Front of a servo drive, 60 wide and 180 high. x from the left, y back from the face, z up.

- Case: edge at y 11, walls 2; catch grooves top and bottom, x 25–38, y 19.
- Heat sink, to the left: side at x 0, front at y 13.3. Earth screws in its front at x −15.8 and −6, z 10; the door stops at 80°, short of them.
- Sockets (x, z): D-sub 44, 90.7, flange 12.6 × 53; USB 48.7, 130.2; encoder 44.2, 10.
- Slot blank: x 36.3–51.3, z 21–52.3.
- Nine terminals: x 17.6, z 26–106, face y 11. Wires leave leftwards, except at z 36 and 86; lugs 6.4 wide pass, a 12 mm finger doesn't.
- Lamps: the bus's 12.6, 117, behind the door; the display's 29.2, 155.6, behind the cover.
- Digits: x 8–50.4, z 158.5–171.5. Keys: z 146.5, x 13.6, 24, 34.4, 44.8. Their board: y 10.1, screws at x 6.8 and 51.6, z 155.
- Door (27.4 × 117.6 × 1.8) and cover (57.2 × 41.1, seat y 1) snap on 2 mm bars: x 3, y 5.8; y 5, z 177.
- Removable with a blade; 30,000 a year.

With this many windows, bars and catches, one moulding saves a dozen small parts. I use flame-retardant PC-ABS, tough enough for snaps, with walls of 2.

The left wall is a comb. Each of its seven notches is 7.3 wide at the open rear edge and 6.9 at the terminals' face, so a 6.4 lug passes and a 12 mm finger doesn't. The sides lean 3°, because the mould's halves shut on them.

Two hooks hold the panel to the case. Each is 13 wide, about 1.3 thick and free over 8.6. Snapping in bends it by 0.6, a strain of 1.5 × 1.3 × 0.6 / 8.6² = 1.6 %.

The door's recess is 1.8 deep, so it lies flush. Each hinge bar crosses a notch between two cheeks, with room for a fork to swing. The cover's bars carry a small rib that its forks must pass, which holds it open.

Two tongues behind the case's right wall keep that long edge in line.

CAD program (FreeCAD, mm):

```python
"""Front panel."""

import math
import FreeCAD as App
import Part
from FreeCAD import Vector

DRAFT = 1
SHUT_OFF, COVE_R = 3, 1  # the lean of faces on which a mould's halves shut, and the inside corner between moulded walls
BOARD_T = 1.6
SIDES = (-1, 1)
WIDTH, HEIGHT, WALL, PANEL_DEPTH, CASE_DRAFT = 60, 180, 2, 11, 0.5
HOOK_X, HOOK_CATCH, HOOK_L, HOOK_T, BARB = (25, 38), 19, 3, 1.4, 0.6
COVER_X, COVER_Z, COVER_Y = (0.6, 57.8), (138.4, 179.5), (-1, 1)
DOOR_X, DOOR_Z, DOOR_Y = (0.5, 27.9), (4.4, 122), (0, 1.8)
SEAM = 0.3  # gap round doors and blank
BAR_D = 2
BAR_IN = 3
BAR_BEHIND = 4
FORK_T = 1.2
CAM_D, CAM_RISE = 1, 0.3  # a rib on the cover's bars, which the cover's forks pass at 90 degrees: it holds the cover open
CATCH_W = 4
CATCH_L = 9
CATCH_IN = 1
COVER_CATCH_X = 54.6
COVER_FORKS, DOOR_FORKS = ((6, 16), (42, 52)), ((6, 14), (112.4, 120.4))
DOOR_OPEN = 80
DOOR_STOP_OUT = 1
BLANK_X, BLANK_Z, BLANK_T, BLANK_LEDGE = (36.3, 51.3), (21, 52.3), 1.2, 1.5
DSUB_X = 44
DSUB_Z = 90.7
DSUB_WINDOW = (15.4, 53.6)
USB_Z, USB_SIZE = 130.2, (3.9, 7.7)  # mini USB B receptacle
FIREWIRE_Z, FIREWIRE_SIZE = 10, (12.8, 7)  # IEEE 1394 6-pole receptacle
BAY_X, BAY_Z, CHARGE_AT, CHARGE_WINDOW = (8.5, 26), (19, 113), (12.6, 117), 4  # behind the door: the terminals and the bus's lamp
WIRE_NOTCH_W, WIRE_NOTCH_Y, TONGUE_END = 7.3, 5.8, 14.8  # a notch for each wire passes its lug and stops a finger
DIGITS_X, DIGITS_Z, LAMP_AT = (8, 50.4), (158.5, 171.5), (29.2, 155.6)  # behind the cover
KEYS_X, KEYS_Z, BUTTON_D, KEY_WELL, KEYPAD_T, SWITCH_H, KEY_PLAY = (13.6, 24, 34.4, 44.8), 146.5, 5.5, 1.5, 1, 4.3, 0.3  # behind the cover
DISPLAY_SCREWS = ((6.8, 155), (51.6, 155))
BOSS_H = 9
SPACER_L = 40
TERMINALS = 9
TERMINAL_FIRST = 26
TERMINAL_PITCH = 10
TERMINAL_PIN_Y = 19
TERMINAL_NAMES = "C D P+ U V W spare N L".split()  # from the bottom up
POWER_TOP = BOSS_H + BOARD_T
CONTROL_FACE = POWER_TOP + SPACER_L
COVER_SEAT, DOOR_SEAT = COVER_Y[1], DOOR_Y[1]
COVER_AXIS = (COVER_SEAT + BAR_BEHIND, HEIGHT - BAR_IN)  # y, z
DOOR_AXIS = (BAR_IN, DOOR_SEAT + BAR_BEHIND)  # x, y
KEYPAD_Y = COVER_SEAT + KEY_WELL + WALL
DISPLAY_FACE = KEYPAD_Y + KEYPAD_T + KEY_PLAY + SWITCH_H
CASE_LEAN = math.tan(math.radians(CASE_DRAFT))
TERMINAL_PINS = [(TERMINAL_PIN_Y, TERMINAL_FIRST + k * TERMINAL_PITCH) for k in range(TERMINALS)]
WIRED = [z for name, (_, z) in zip(TERMINAL_NAMES, TERMINAL_PINS) if name not in ("D", "spare")]


def rect(y, x, z, r=0):
    """A rectangular wire across the y axis, with corners of radius r."""
    (x0, x1), (z0, z1) = x, z
    if not r:
        return Part.makePolygon([Vector(x0, y, z0), Vector(x1, y, z0), Vector(x1, y, z1), Vector(x0, y, z1), Vector(x0, y, z0)])
    arcs = []
    for cx, cz, first in ((x1 - r, z0 + r, -90), (x1 - r, z1 - r, 0), (x0 + r, z1 - r, 90), (x0 + r, z0 + r, 180)):
        angles = [math.radians(first + turn) for turn in (0, 45, 90)]
        arcs.append([Vector(cx + r * math.cos(a), y, cz + r * math.sin(a)) for a in angles])
    edges = []
    for arc, following in zip(arcs, arcs[1:] + arcs[:1]):
        edges += [Part.Arc(*arc).toShape(), Part.makeLine(arc[2], following[0])]
    return Part.Wire(edges)


def block(start, end, x, z, taper=0, r=0):
    """A rectangular block from one y to another, which narrows on the way by the taper."""
    x, z = sorted(x), sorted(z)
    if not taper:
        return Part.Face(rect(start, x, z, r)).extrude(Vector(0, end - start, 0))
    by = abs(end - start) * math.tan(math.radians(taper))
    end_x, end_z = grown(x, -by), grown(z, -by)
    if r:
        return Part.makeLoft([rect(start, x, z, r), rect(end, end_x, end_z, r - by)], True, True)
    if end < start:
        start, end, x, z, end_x, end_z = end, start, end_x, end_z, x, z
    return Part.makeWedge(x[0], start, z[0], end_z[0], end_x[0], x[1], end, z[1], end_z[1], end_x[1])


def discs(start, end, centres, d, taper=0):
    """Round pins from one y to another, which narrow on the way by the taper."""
    length, way = abs(end - start), Vector(0, 1 if end > start else -1, 0)
    pins = []
    for x, z in centres:
        if taper:
            pins.append(Part.makeCone(d / 2, d / 2 - length * math.tan(math.radians(taper)), length, Vector(x, start, z), way))
        else:
            pins.append(Part.makeCylinder(d / 2, length, Vector(x, start, z), way))
    return Part.makeCompound(pins)


def prism(corners, way):
    return Part.Face(Part.makePolygon(corners + corners[:1])).extrude(way)


def edges_at(piece, level):
    return [e for e in piece.Edges if abs(e.CenterOfMass.y - level) < 0.01]


def around(middle, size):
    return middle - size / 2, middle + size / 2


def grown(span, by):
    return span[0] - by, span[1] + by


HOOK_BACK = WALL + HOOK_X[1] * CASE_LEAN + 0.1  # from the top or bottom face to a hook's back
FORK_HALF = BAR_D / 2 + FORK_T
FORK_ROOM = 3.2  # what a fork sweeps round its bar
DOOR_STOP = DOOR_AXIS[1] + (FORK_HALF - (BAR_IN + DOOR_STOP_OUT) * math.cos(math.radians(DOOR_OPEN))) / math.sin(math.radians(DOOR_OPEN))
USB_X = CONTROL_FACE - USB_SIZE[0] / 2
FIREWIRE_X = CONTROL_FACE - FIREWIRE_SIZE[0] / 2
BLANK_WINDOW = (grown(BLANK_X, -BLANK_LEDGE), grown(BLANK_Z, -BLANK_LEDGE))
BLANK_LEG_X, BLANK_CATCH = grown(BLANK_X, -3.5), 8
KEY_WELL_X, KEY_WELL_Z = grown((KEYS_X[0], KEYS_X[-1]), 4.5), around(KEYS_Z, 8.5)
DOOR_CATCH = App.Placement(Vector(DOOR_X[1] - CATCH_IN, DOOR_SEAT, sum(DOOR_Z) / 2), App.Rotation())
COVER_CATCH = App.Placement(Vector(COVER_CATCH_X, COVER_SEAT, COVER_Z[0] + CATCH_IN), App.Rotation(Vector(0, 1, 0), 90))
KEEPER_END = CATCH_L - 0.6
KEEPER_W = CATCH_W + 1
KEEPER_WINDOW = (-2.4, 1.2)
KEEPER = [(KEEPER_WINDOW[1], 1), (KEEPER_WINDOW[1], KEEPER_END - 3.2), (0.1, KEEPER_END - 0.5), (0.1, KEEPER_END), (2.4, KEEPER_END), (2.6, 1)]


def firewire_window(start, end, grow):
    """The socket's six-cornered mouth, pointed to the right."""
    (x0, x1), (z0, z1) = grown(around(FIREWIRE_X, FIREWIRE_SIZE[0]), grow), grown(around(FIREWIRE_Z, FIREWIRE_SIZE[1]), grow)
    corners = [(x0, z0), (x1 - 2.8, z0), (x1, z0 + 2.4), (x1, z1 - 2.4), (x1 - 2.8, z1), (x0, z1)]
    mouth = prism([Vector(x, start, z) for x, z in corners], Vector(0, end - start, 0))
    return mouth.makeFillet(0.5, [e for e in mouth.Edges if e.BoundBox.YLength > 1])


def panel_room():
    """The hollow behind the front panel: it steps back where the front is recessed."""
    room = block(PANEL_DEPTH, WALL, (WALL, WIDTH - WALL), (WALL, HEIGHT - WALL), DRAFT, 1.5 * COVE_R)
    for x, z, back in (((-1, WIDTH + 1), (COVER_Z[0] - WALL, HEIGHT), COVER_SEAT + WALL), ((-1, DOOR_X[1] + WALL), (0, DOOR_Z[1] + WALL), DOOR_SEAT + WALL),
                       (grown(KEY_WELL_X, WALL), grown(KEY_WELL_Z, WALL), KEYPAD_Y), (grown(BLANK_X, WALL), grown(BLANK_Z, WALL), BLANK_T + WALL)):
        room = room.cut(block(1, back, x, z, DRAFT))
    floors = [e for level in (WALL, COVER_SEAT + WALL, DOOR_SEAT + WALL) for e in edges_at(room, level) if e.BoundBox.YLength < 0.01]
    centres = [(e, e.CenterOfMass) for e in floors]
    return room.makeFillet(COVE_R, [e for e, c in centres if min(c.x, WIDTH - c.x, c.z, HEIGHT - c.z) < WALL + COVE_R])  # where the face meets the side walls


def swing_relief(box, start, way):
    """Rounds the panel's edge about a hinge bar, so that the door's back clears it."""
    return box.cut(Part.makeCylinder(BAR_BEHIND - SEAM, way.Length, start, way))


def wire_notches():
    """The wires leave to the left, each straight from its terminal, between the teeth of a comb."""
    return Part.makeCompound([block(TONGUE_END, WIRE_NOTCH_Y, (-1, WALL + 1), around(z, WIRE_NOTCH_W), SHUT_OFF) for z in WIRED])


def keeper_and_window():
    """Both narrow inward, as the steel that reaches through the window to the keeper's ramp does."""
    taper = block(0, KEEPER_END, (KEEPER_WINDOW[0], KEEPER_W), around(0, KEEPER_W), SHUT_OFF)
    keeper = prism([Vector(x, y, -KEEPER_W) for x, y in KEEPER], Vector(0, 0, 2 * KEEPER_W)).common(taper)
    window = taper.cut(Part.makeBox(10, KEEPER_END + 2, 2 * KEEPER_W, Vector(KEEPER_WINDOW[1], -1, -KEEPER_W)))
    return keeper, window


keeper, keeper_window = keeper_and_window()
panel = block(PANEL_DEPTH, 0, (0, WIDTH), (0, HEIGHT), DRAFT, 1.2)
panel = panel.makeFillet(0.7, [e for e in panel.Edges if e.BoundBox.YMax < 0.01])
panel = panel.cut(block(0, COVER_SEAT, (-2, COVER_X[1] + SEAM), (COVER_Z[0] - SEAM, HEIGHT + 2)))
panel = panel.cut(block(0, DOOR_SEAT, (-2, DOOR_X[1] + SEAM), grown(DOOR_Z, SEAM)))
relief_l = COVER_X[1] + SEAM
relief = Part.makeBox(relief_l, COVER_AXIS[0], HEIGHT + 1 - (COVER_AXIS[1] - 0.5), Vector(0, 0, COVER_AXIS[1] - 0.5))
panel = panel.cut(swing_relief(relief, Vector(0, *COVER_AXIS), Vector(relief_l, 0, 0)))
relief_l = DOOR_Z[1] - DOOR_Z[0] + 2 * SEAM
relief = Part.makeBox(DOOR_AXIS[0] + 1.5, DOOR_AXIS[1], relief_l, Vector(-1, 0, DOOR_Z[0] - SEAM))
panel = panel.cut(swing_relief(relief, Vector(*DOOR_AXIS, DOOR_Z[0] - SEAM), Vector(0, 0, relief_l)))
panel = panel.cut(panel_room())
for x in COVER_FORKS:  # a notch between two cheeks, and the bar across it
    panel = panel.fuse(block(COVER_SEAT + 1, COVER_SEAT + BAR_BEHIND + 2, grown(x, 1.8), (COVER_AXIS[1] - 2.5, HEIGHT - 1.2), DRAFT))
    panel = panel.cut(block(0, COVER_AXIS[0] + FORK_ROOM, grown(x, 0.3), (COVER_AXIS[1] - FORK_ROOM, HEIGHT + 1), 0.6))
    panel = panel.fuse(Part.makeCylinder(BAR_D / 2, x[1] - x[0] + 2, Vector(x[0] - 1, *COVER_AXIS), Vector(1, 0, 0)))
    cam_y = COVER_AXIS[0] - CAM_RISE - (BAR_D - CAM_D) / 2
    panel = panel.fuse(Part.makeCylinder(CAM_D / 2, x[1] - x[0] + 2, Vector(x[0] - 1, cam_y, COVER_AXIS[1]), Vector(1, 0, 0)))
for z in DOOR_FORKS:
    panel = panel.fuse(block(DOOR_SEAT + 1, DOOR_SEAT + BAR_BEHIND + 2, (1.2, DOOR_AXIS[0] + 2.5), grown(z, 1.8), DRAFT))
    panel = panel.cut(block(0, DOOR_AXIS[1] + FORK_ROOM, (-1, DOOR_AXIS[0] + FORK_ROOM), grown(z, 0.3), 0.6))
    panel = panel.fuse(Part.makeCylinder(BAR_D / 2, z[1] - z[0] + 2, Vector(*DOOR_AXIS, z[0] - 1)))
    stop = [(-DOOR_STOP_OUT, DOOR_STOP), (1, DOOR_STOP + 0.6), (1, PANEL_DEPTH), (-DOOR_STOP_OUT - 0.1, PANEL_DEPTH)]
    panel = panel.fuse(prism([Vector(x, y, z[0] - 0.5) for x, y in stop], Vector(0, 0, z[1] - z[0] + 1)))  # meets the fork at its root, and stops the door short of the earth screws
for face, inward in ((HEIGHT, -1), (0, 1)):  # snap hooks
    section = [(WALL - 0.5, WALL - 0.5), (PANEL_DEPTH, WALL - 0.5), (PANEL_DEPTH, HOOK_BACK), (HOOK_CATCH, HOOK_BACK), (HOOK_CATCH, HOOK_BACK - BARB - 0.1), (HOOK_CATCH + 0.6, HOOK_BACK - BARB - 0.1),
               (HOOK_CATCH + HOOK_L, HOOK_BACK + 0.2), (HOOK_CATCH + HOOK_L, HOOK_BACK + HOOK_T - 0.25), (WALL - 0.5, HOOK_BACK + HOOK_T)]
    start = COVER_SEAT + WALL if inward < 0 else WALL
    panel = panel.fuse(prism([Vector(HOOK_X[0], max(y, start - 0.5), face + inward * z) for y, z in section], Vector(HOOK_X[1] - HOOK_X[0], 0, 0)))
for catch in (DOOR_CATCH, COVER_CATCH):
    panel = panel.cut(keeper_window.transformed(catch.toMatrix()))
    panel = panel.fuse(keeper.transformed(catch.toMatrix()))
for edge, outward in zip(BLANK_WINDOW[1], SIDES):  # the blank's legs catch behind these ribs
    panel = panel.fuse(block(BLANK_T + WALL, BLANK_CATCH, grown(BLANK_LEG_X, 0.5), (edge, edge + outward * 1.3), DRAFT))
for z in (around(40, 20), around(115, 20)):  # tongues behind the case's side wall
    panel = panel.fuse(block(WALL - 0.5, WALL - 0.5 + PANEL_DEPTH + 2, (WIDTH - WALL - 1.5, WIDTH - WALL + 0.1), z, DRAFT))
    root = Vector(WIDTH - WALL - 1.5, WALL, sum(z) / 2)
    panel = panel.makeFillet(COVE_R, [e for e in panel.Edges if e.CenterOfMass.distanceToPoint(root) < 0.1])
panel = panel.fuse(block(PANEL_DEPTH, TONGUE_END, (0.1, WALL - 0.2), (WALL + 0.5, HEIGHT - WALL - 0.5), DRAFT))  # and one that bears on the heat sink
panel = panel.fuse(discs(COVER_SEAT + WALL, DISPLAY_FACE, DISPLAY_SCREWS, 5, DRAFT))
panel = panel.cut(discs(DISPLAY_FACE, COVER_SEAT, DISPLAY_SCREWS, 1.9, 0.5))
panel = panel.cut(block(COVER_SEAT, COVER_SEAT + KEY_WELL, KEY_WELL_X, KEY_WELL_Z, 3, 2))
panel = panel.cut(block(0, BLANK_T, grown(BLANK_X, SEAM), grown(BLANK_Z, SEAM), r=0.6))
windows = [block(0, KEYPAD_Y, around(DSUB_X, DSUB_WINDOW[0]), around(DSUB_Z, DSUB_WINDOW[1]), r=0.5), block(0, KEYPAD_Y, *BLANK_WINDOW),
           block(0, KEYPAD_Y, BAY_X, BAY_Z, r=1), block(0, KEYPAD_Y, DIGITS_X, DIGITS_Z, r=0.5),
           block(0, KEYPAD_Y, around(USB_X - 0.3, USB_SIZE[0] + 1.2), around(USB_Z, USB_SIZE[1] + 1), r=0.8),
           firewire_window(0, KEYPAD_Y, 1.2), block(0, KEYPAD_Y, around(FIREWIRE_X, 19.4), around(FIREWIRE_Z, 4.7)),
           discs(0, KEYPAD_Y, [(x, KEYS_Z) for x in KEYS_X], BUTTON_D + 0.6), discs(0, KEYPAD_Y, [LAMP_AT], 2), discs(0, KEYPAD_Y, [CHARGE_AT], CHARGE_WINDOW)]
for window in windows:
    panel = panel.cut(window)
panel = panel.cut(wire_notches())

result = panel.removeSplitter()
Part.show(result)
```
